In a router spindle hung nose down, this piece holds the front bearing pair in the aluminium body, and must keep it tight up to 35 K above the shop, at 300 a year. From its lower face up, the 55 mm outer rings and seal fill 4 to 44 mm, with ring shoulders of 49.5 mm bore; a cover of 87 mm clamps them from below with six M4 screws at 35 mm radius, at 60°, 90° and 120° from the front and opposite; the body, 114 mm wide with 37.5 mm corner cuts and a flat mounting face at its back, from which this piece must stand back 3 mm, begins at 7 mm, with a 65 mm bore, four M6 threads at 42 mm radius on the diagonals and four 64° air arcs 6 mm wide at 46.8 mm radius. The bearings pass on 660 N sideways, centred 27 mm up, and 626 N upward, and the winding starts at 52 mm.

Seated straight in aluminium, the bearings would come loose: a 55 mm bore, 35 K warmer, opens 55 × 11e-6 × 35 = 0.02 mm more than their rings. A seat of C45 grows with them. It is turned, its flange is milled, and bore, spigot and shoulders are then ground in one holding, so the bearings run true to the body. No wheel can grind a sharp corner between spigot and flange: a radius of 0.3 mm left there would hold the flange about 0.2 mm off the body, whose bore has no chamfer. So a relief groove runs round the foot of the spigot, 2 mm wide and 0.3 mm deep. It also dips 0.2 mm into the flange and runs out 0.4 mm from the spigot, because that face is ground too.

The hub has a 5 mm wall, 4.7 mm at the groove, and 0.03 mm of play in the body's bore, which retaining compound fills. It ends 47 mm up, 5 mm short of the winding. A 3 mm lip at that end stops the outer rings; the upward thrust shears it at only 626 / (π × 55 × 3) = 1.2 MPa.

The M6 screws are countersunk 0.3 mm below the face, because the cover lies over their heads and must seat flat. Four slots carry the body's air arcs on through the flange, just outside the cover. The rim follows the body's cut corners and tapers to 100 mm.

CAD program (CadQuery, mm):

```python
"""Front seat."""

from math import cos, radians, sin
import cadquery as cq

WIDTH = 114
HALF = WIDTH / 2
BEVEL = 3  # set-back from the body's mounting face
NOSE_L = 19.5
COVER_T = 5.5
FLANGE_T = 7
FACET_LOW = 37.5
FLANGE_D, FLANGE_FACE_D, FLANGE_CONE_H = 121, 100, 6.5
PORT_R, PORT_W, PORT_ANGLE = 46.8, 6, 64
FRONT_OD = 55
FRONT_W = 10
FRONT_OUTER = 49.5
SEAL_W = 6
SPACER_L, LIP_T, HUB_D = 14, 3, 65
SLIP = 0.03
RELIEF_W, RELIEF_DEPTH = 2, 0.3  # groove round the foot of the spigot, which clears the grinding wheel's corner
RELIEF_RUN, RELIEF_DIP = 0.4, 0.2  # its reach into the flange, which is ground too
SCREWS = {2.5: (2.05, 2.9, 4.5, 2), 3: (2.5, 3.4, 5.5, 2.5), 4: (3.3, 4.5, 7, 3), 5: (4.2, 5.5, 8.5, 4), 6: (5, 6.6, 10, 5), 8: (6.8, 9, 13, 6)}
SUNK = 2.24  # ISO 10642 head over thread diameter
FLANGE_SUNK = 0.3  # the heads under the cover lie below its seat
FLANGE_Z = NOSE_L + COVER_T
SEAL_Z = 29
SPACER_Z = SEAL_Z + SEAL_W + FRONT_W
FRONT_BEARING_Z = (SPACER_Z - FRONT_W, SPACER_Z + SPACER_L)
COLLAR_Z = FRONT_BEARING_Z[1] + FRONT_W


def polar(radius, *angles):
    return [(radius * cos(radians(a)), radius * sin(radians(a))) for a in angles]


DIAGONALS = (45, 135, 225, 315)
COVER_SCREWS = polar(35, 60, 90, 120, 240, 270, 300)
FLANGE_SCREWS = polar(42, *DIAGONALS)


def section(*points):
    """Half section of a round piece through (diameter, height) points."""
    return cq.Workplane("XZ").polyline([(d / 2, z) for d, z in points]).close()


def outline(front, back=0):
    """Outline of the flange, set back from the body's mounting face, with its corner cuts."""
    rear = [(back - HALF, HALF), (BEVEL - HALF, HALF - back + BEVEL)] if back else [(BEVEL - HALF, HALF)]
    half = [(HALF, HALF - front), (HALF - front, HALF), *rear]
    return half + [(x, -y) for x, y in reversed(half)]


def arc_slot(radius, angle, width):
    """Curved slot round the axis."""
    inner = polar(radius - width / 2, -angle / 2, 0, angle / 2)
    outer = polar(radius + width / 2, -angle / 2, 0, angle / 2)
    return (
        cq.Workplane("XY")
        .moveTo(*inner[0])
        .threePointArc(inner[1], inner[2])
        .tangentArcPoint(outer[2], relative=False)
        .threePointArc(outer[1], outer[0])
        .tangentArcPoint(inner[0], relative=False)
        .close()
    )


SEAT_DEPTH = COLLAR_Z - FLANGE_Z
SEAT_L = SEAT_DEPTH + LIP_T
FLANGE_CONE = [(FLANGE_FACE_D, 0), (FLANGE_D, FLANGE_CONE_H)]
RELIEF_D = HUB_D - SLIP - 2 * RELIEF_DEPTH
SEAT_RELIEF = [(HUB_D - SLIP + 2 * RELIEF_RUN, FLANGE_T), (RELIEF_D, FLANGE_T - RELIEF_DIP),
               (RELIEF_D, FLANGE_T + RELIEF_W), (HUB_D - SLIP, FLANGE_T + RELIEF_W)]
SEAT_HUB = [(FLANGE_D, FLANGE_T), *SEAT_RELIEF, (HUB_D - SLIP, SEAT_L - 1), (HUB_D - 2, SEAT_L)]
SEAT_BORE = [(FRONT_OUTER, SEAT_L), (FRONT_OUTER, SEAT_DEPTH), (FRONT_OD, SEAT_DEPTH), (FRONT_OD, 1), (FRONT_OD + 1, 0)]

seat = section(*FLANGE_CONE, *SEAT_HUB, *SEAT_BORE).revolve(360, (0, 0), (0, 1))
seat = seat.intersect(cq.Workplane("XY").polyline(outline(FACET_LOW, FACET_LOW)).close().extrude(SEAT_L))

port = arc_slot(PORT_R, PORT_ANGLE, PORT_W).extrude(FLANGE_T)
for turn in (0, 90, 180, 270):
    seat = seat.cut(port.rotate((0, 0, 0), (0, 0, 1), turn))

result = (
    seat.faces("<Z")
    .workplane(origin=(0, 0, 0))
    .pushPoints(FLANGE_SCREWS)
    .cskHole(SCREWS[6][1], 6 * SUNK + 2 * FLANGE_SUNK, 90)
    .faces("<Z")
    .workplane(origin=(0, 0, 0))
    .pushPoints(COVER_SCREWS)
    .hole(4)
)
```
